At a jib's elbow the outer arm grips an upright hub between an upper and a lower plate. This part is the lower one. Datum: the elbow's axis.

- Hub: 100 mm in diameter; its lower end stays 3 above the part.
- A bearing sleeve, 49.96 outside, passes through and must slide as the nut below sets the bearings.
- Arm: 60 wide. Its end plate starts 95 from the axis, with a 6 mm cheek on each side; these three are welded to the part's top.
- The arm tilts on the hub with 0.8 kN m, which puts about 6 kN sideways into each plate.
- Swing: 140 degrees each way. There the knuckle, a bar 60 wide that runs out from the hub's axis, must meet a rubber sleeve of 28 outside, on a 20 mm post fixed in this part.
- 25 a year.

The stop post decides the layout. At 140 degrees the bar's flank, 30 mm from its middle, must touch a sleeve of 14 radius: (30 + 14) / sin 140 = 68.5 mm from the axis. There the sleeve clears the hub by 4 mm and the arm's end by 12.

I cut the plate from 12 mm S355. Side load asks for little: beside the post's 20.3 hole 620 mm2 is left, so 6 kN makes 10 MPa. The thickness gives the welded post a firm root when the arm is swung against it.

Round the axis the plate has a radius of 56, which leaves 31 mm of metal about the finished 50 mm hole. The sleeve has only 0.04 to slide in, and welding pulls the plate further than that out of line with the upper one. So I cut the hole at 46, and it is bored to 50 after the arm is welded, in one setting with the upper plate's hole. That plate's designer is asked to leave the same 4 mm, and cut its 40 hole at 36. Towards the arm the plate is 72 wide, flush with the cheeks, and runs 50 under the arm for its welds.

The part in FreeCAD (millimetres):

```python
"""Outer lower plate."""

import math
import FreeCAD as App
import Part
from FreeCAD import Vector

STOP_D = 20
BUFFER_D = 28
ELBOW_RANGE = 140
OUTER_SECTION = (60, 80)
OUTER_GAP = 95
FORK_PLATE_T = 12
FORK_PLATE_R = 56
ELBOW_RING = 50
BORE_STOCK = 4  # left in the sleeve's hole until it is bored, after welding
KNUCKLE_W = 60
CHEEK_T = 6
ELBOW_STOP = (KNUCKLE_W + BUFFER_D) / 2 / math.sin(math.radians(ELBOW_RANGE))

section_w = OUTER_SECTION[0]
gap = OUTER_GAP

half, end = section_w / 2 + CHEEK_T, gap + 50
plate = Part.makeBox(end, 2 * half, FORK_PLATE_T, Vector(0, -half, -FORK_PLATE_T))
corners = [e for e in plate.Edges
           if abs(e.CenterOfMass.x - end) < 1e-3 and abs(abs(e.CenterOfMass.y) - half) < 1e-3]
plate = plate.makeFillet(5, corners)
plate = plate.fuse(Part.makeCylinder(FORK_PLATE_R, FORK_PLATE_T, Vector(0, 0, -FORK_PLATE_T))).removeSplitter()

for d, x in ((ELBOW_RING - BORE_STOCK, 0), (STOP_D + 0.3, ELBOW_STOP)):
    plate = plate.cut(Part.makeCylinder(d / 2, FORK_PLATE_T + 2, Vector(x, 0, -FORK_PLATE_T - 1)))

result = plate
Part.show(result)
```
